In each slot of a servo motor's stator two coils of different phases lie side by side. This part keeps them apart.

- Place: the lane between the coils, 2.6 mm wide, from 23 to 36 mm from the motor's axis.
- Stator core: 79.8 mm long. Past its ends the coils run straight for another 1.5 mm, then curve away from each other.
- Fitting: pushed in endways after winding, without scraping the enamel. It must stay in place by itself until resin is poured round it.
- The slot's opening toward the bore, 3.2 mm wide, should be closed off from the coils.
- Voltage between phases: 300 V, from an inverter.
- Temperature: estimated at 130 to 150 °C.

There are twelve to a motor, so 144,000 a year. The works cost of the motor is tight.

A flat strip would insulate, but it could tip over in a 2.6 mm lane and would leave the opening free. This piece is a film folded to a U. One leg lies against each coil, and the back faces the bore and closes the lane. The opening is wider than the lane, so a slit of 0.3 mm stays free on each side of the back. The wire, 0.79 mm thick, cannot pass it, and the resin fills it.

The film is 0.25 mm thick and its back is 2.6 mm wide, like the lane. Parallel legs would fill the lane but not press on the coils, so nothing would keep the piece from dropping through the 3.2 mm opening into the bore. The fold is therefore set more open: before fitting, the piece measures 4 mm over the free edges of its legs. They are pinched together to enter the lane. Squeezed to 2.6 mm there, they press with about 0.3 N each, which is ample for a piece of under 1 g. The folds have rounded corners, which slide along the enamel. It is 89.8 mm long: 5 mm past each end of the core, well beyond the point where the coils begin to part.

PET sheet is cheap, cuts cleanly on a steel-rule die and keeps a fold made hot. It has one shortfall. It is good for about 130 °C in long use, so it misses the upper part of the stated range. The motor's continuous load has to respect that, or the same shape must be cut from a class F laminate.

CAD program (build123d, mm):

```python
"""Phase separator. Pushed after winding into the lane left for the winding needle: a leg lies on each coil, and its back shuts the lane toward the bore.

Drawn as folded, its legs open; the lane squeezes them parallel.
"""

from math import radians, sin, tan
from build123d import *

SHEET_T, SHEETS = 0.35, 228
STACK_L = SHEET_T * SHEETS
SLOT_R = 0.5
LINER_T = 0.25
LINER_R = 0.25
SEPARATOR_AT, SEPARATOR_TO, SEPARATOR_OVER = 23, 36, 5
SEPARATOR_OPEN = 4  # over the legs' free edges before fitting, so that they grip the coils
NEEDLE_GAP = 2.6


def corner_arcs(points):
    """For each corner (u, v) or (u, v, radius): its point, or the start, middle and end of its rounding."""
    arcs = []
    for before, corner, after in zip(points[-1:] + points[:-1], points, points[1:] + points[:1]):
        tip = Vector(corner[:2])
        back, ahead = (Vector(before[:2]) - tip).normalized(), (Vector(after[:2]) - tip).normalized()
        half = radians(back.get_angle(ahead) / 2)
        arcs.append([tip + back * corner[2] / tan(half), tip + (back + ahead).normalized() * corner[2] * (1 / sin(half) - 1),
                     tip + ahead * corner[2] / tan(half)] if corner[2:] else [tip])
    return arcs


def outline(points, plane=Plane.XY):
    """A closed sketch through corners (u, v) or (u, v, radius)."""
    arcs = corner_arcs(points)
    with BuildSketch() as sketch:
        with BuildLine():
            for arc, following in zip(arcs, arcs[1:] + arcs[:1]):
                if len(arc) == 3:
                    ThreePointArc(*arc)
                Line(arc[-1], following[0])
        make_face()
    face = sketch.sketch.face()
    return plane * (face if face.normal_at().Z > 0 else -face)


def inset(points, by):
    """The corners of an anticlockwise outline, moved inward."""
    moved = []
    for before, corner, after in zip(points[-1:] + points[:-1], points, points[1:] + points[:1]):
        tip = Vector(corner[:2])
        a, b = (way.normalized().rotate(Axis.Z, 90) for way in (tip - Vector(before[:2]), Vector(after[:2]) - tip))
        tip += (a + b) * by / (1 + a.dot(b))
        moved.append((tip.X, tip.Y, *corner[2:]))
    return moved


SEPARATOR_L = STACK_L + 2 * SEPARATOR_OVER


def film_section(wall):
    """Folded film that lies inside an open, anticlockwise run of corners."""
    first, last = ([(2 * end[0] - near[0], 2 * end[1] - near[1])] for end, near in (wall[:2], wall[:-3:-1]))
    inside = [(*p[:2], *[LINER_R for _ in p[2:]]) for p in inset(first + wall + last, LINER_T)[1:-1]]
    return outline(wall + inside[::-1])


def separator_wall(grow=0):
    half, edge = NEEDLE_GAP / 2 + grow, SEPARATOR_OPEN / 2 + grow
    return [(SEPARATOR_TO, edge), (SEPARATOR_AT - grow, half, SLOT_R), (SEPARATOR_AT - grow, -half, SLOT_R), (SEPARATOR_TO, -edge)]


with BuildPart() as separator:
    extrude(film_section(separator_wall()), SEPARATOR_L / 2, both=True)

result = separator.part
```
